This is the floor of a rolling kitchen cart and its lowest shelf, used outdoors, where solid wood swells up to 3% across the grain; 3,000 are needed a year. Measured from the front left corner of the 750 x 430 mm finished footprint, which includes a 6 mm edge strip all round, three wall rails stand on it with 6 x 25 mm dowels at x = 14, 370 and 736, y = 115 and 315, and pilot holes for 4 x 40 mm screws at the same x, y = 80, 215 and 350, while four castors with 2.5 mm plates sit below at x = 65 and 685, y = 32 and 398, each with a 54 x 37 mm hole pattern for 4 x 20 mm screws. The middle wall can bring down 1,000 N between wheels up to 670 mm apart, and the strips' 4 x 30 mm screws enter the edges 25 mm from the footprint's corners, 3 mm below mid-thickness on the long edges and 3 mm above it on the short ones.

A solid board 418 mm wide would grow about 13 mm in the wet and push the edge strips off, so the deck is exterior plywood. It is cut to 738 x 418 mm on the panel saw, which leaves 6 mm all round for the strips, and then bored.

The thickness is 22 mm. With 1,000 N at mid-span, and the holes under the middle wall taken off the width, the stress is 1,000 x 670 / 4 / (382 x 22² / 6) = 5.4 N/mm². The castor screws go 17.5 mm in and stop 4.5 mm short of the upper face.

The dowel holes are 13 mm deep, half a dowel plus 0.5 mm. The nine wall screws pass through 4.5 mm holes, countersunk underneath, and keep 18 mm of thread for the rails. Castor and edge screws get 2.6 mm pilot holes.

The part in FreeCAD (millimetres):

```python
"""Base deck, top up. The origin is at the middle of the board, 375 mm to the right of the footprint's front left corner and 215 mm behind it."""

import FreeCAD as App
import Part
from FreeCAD import Vector

POST_T = 22
PLAY = 0.5
BODY_W, BODY_D, DECK_T, OPENING = 750, 430, 22, 340
LIP_T = 6
LEFT_X, DIVIDER_X, END_X = POST_T / 2, 1.5 * POST_T + OPENING, BODY_W - POST_T / 2
DOWEL_D = 6
DOWEL_L = 25
DOWEL_PITCH = 200
PILOT, CLEARANCE = {4: 2.6}, {4: 4.5}
LIP_INSET, FIXING_PITCH = 25, 270
STAGGER = 3  # off the middle, where screws cross or an edge is near
CASTOR_X = 65
CASTOR_Y = 32
CASTOR_PLATE = (70, 50, 2.5)
CASTOR_HOLES = (54, 37)


def row(middle, pitch, count=2):
    return [middle + (k - (count - 1) / 2) * pitch for k in range(count)]


FRAMES = [(LEFT_X, 1), (DIVIDER_X, -1), (END_X, -1)]
FRAME_XS = [x + s * STAGGER - BODY_W / 2 for x, s in FRAMES]
BASE_DOWELS = [(x, y) for x in FRAME_XS for y in row(0, DOWEL_PITCH)]
BASE_SCREWS = [(x, y) for x in FRAME_XS for y in row(0, FIXING_PITCH / 2, 3)]
CASTORS = [(x, y) for x in row(0, BODY_W - 2 * CASTOR_X) for y in row(0, BODY_D - 2 * CASTOR_Y)]
CASTOR_SCREWS = [(x, y) for cx, cy in CASTORS for x in row(cx, CASTOR_HOLES[0]) for y in row(cy, CASTOR_HOLES[1])]

UP, DOWN = Vector(0, 0, 1), Vector(0, 0, -1)
half_w, half_d, half_t = BODY_W / 2 - LIP_T, BODY_D / 2 - LIP_T, DECK_T / 2

deck = Part.makeBox(2 * half_w, 2 * half_d, DECK_T, Vector(-half_w, -half_d, -half_t))
holes = []

# dowels in the top
for x, y in BASE_DOWELS:
    holes.append(Part.makeCylinder(DOWEL_D / 2, DOWEL_L / 2 + PLAY, Vector(x, y, half_t), DOWN))

# screws from below, into the frames
for x, y in BASE_SCREWS:
    holes.append(Part.makeCylinder(CLEARANCE[4] / 2, DECK_T + 2, Vector(x, y, -half_t - 1), UP))
    holes.append(Part.makeCone(4, 0, 4, Vector(x, y, -half_t), UP))

# pilot holes for the castors
for x, y in CASTOR_SCREWS:
    holes.append(Part.makeCylinder(PILOT[4] / 2, 20 + PLAY - CASTOR_PLATE[2], Vector(x, y, -half_t), UP))

# pilot holes for the lips
lip_depth = 30 + PLAY - LIP_T
for side in (-1, 1):
    for x in row(0, BODY_W - 2 * LIP_INSET):
        holes.append(Part.makeCylinder(PILOT[4] / 2, lip_depth, Vector(x, side * half_d, -STAGGER), Vector(0, -side, 0)))
    for y in row(0, BODY_D - 2 * LIP_INSET):
        holes.append(Part.makeCylinder(PILOT[4] / 2, lip_depth, Vector(side * half_w, y, STAGGER), Vector(-side, 0, 0)))

result = deck.cut(holes)
Part.show(result)
```
